The turrets of a punch press are locked at each of their 24 positions by a tapered pin, which enters the rim radially. Each position needs a seat for that pin. Depths are from the rim, which is 1,140 mm in diameter.

- Pin: hardened steel, taper 1 in 5 on diameter, 22 mm thick at a depth of 1 mm and 18.2 mm at its tip, 20 mm deep.
- An air cylinder pushes it home with about 1.1 kN. No play may remain.
- Should the drive push against the locked pin, the side force is 2,000 N·m / 0.57 m = 3.5 kN.
- The turret is ductile iron. Its rim can be bored to suit, up to 36 mm in diameter and 30 mm deep; tool stations lie beyond.
- Nothing may stand out of the rim.
- 48 per machine, 2,880 a year.

A hardened pin would soon wear a seat cut straight into ductile iron, and with it the turret's position. Each seat is therefore a separate bush of 16MnCr5, turned, case-hardened and ground.

Its bore has the pin's own taper of 1 in 5, from 22 mm at the mouth to 17 mm at the far end. The taper continues 6 mm past the pin's tip, so the pin always wedges on the cone, which takes out the play, and never meets the bottom.

Outside, the bush is 32.06 mm in a 32 mm hole, and this press fit alone holds it. The wall is 5 mm at its thinnest, at the mouth. A small chamfer at the inner end leads the bush into its hole.

It is 25 mm long and sits 1 mm below the rim, so nothing stands out as the turret turns.

The model, in build123d:

```python
"""Index bush. z runs inward from the rim; the taper is 1 in 5."""

from build123d import *

INDEX_BUSH = (32, 25)
INDEX_BUSH_PRESS = 0.06


def outline(points):
    """A sketch through corners (u, v) or (u, v, radius)."""
    with BuildSketch(mode=Mode.PRIVATE) as sketch:
        with BuildLine():
            Polyline(*[p[:2] for p in points], close=True)
        make_face()
        for u, v, radius in (p for p in points if len(p) > 2 and p[2]):
            fillet(sketch.vertices().sort_by_distance((u, v, 0))[0], radius)
    return sketch.sketch


def turned(points, mode=Mode.ADD):
    """A profile of (diameter, z) revolved about z."""
    revolve(Plane.XZ * outline([(p[0] / 2, *p[1:]) for p in points]), Axis.Z, mode=mode)


d, length = INDEX_BUSH
with BuildPart() as part:
    turned([(22, 1), (d + INDEX_BUSH_PRESS, 1), (d + INDEX_BUSH_PRESS, length), (d - 1, length + 1), (22 - length / 5, length + 1)])

result = part.part
```
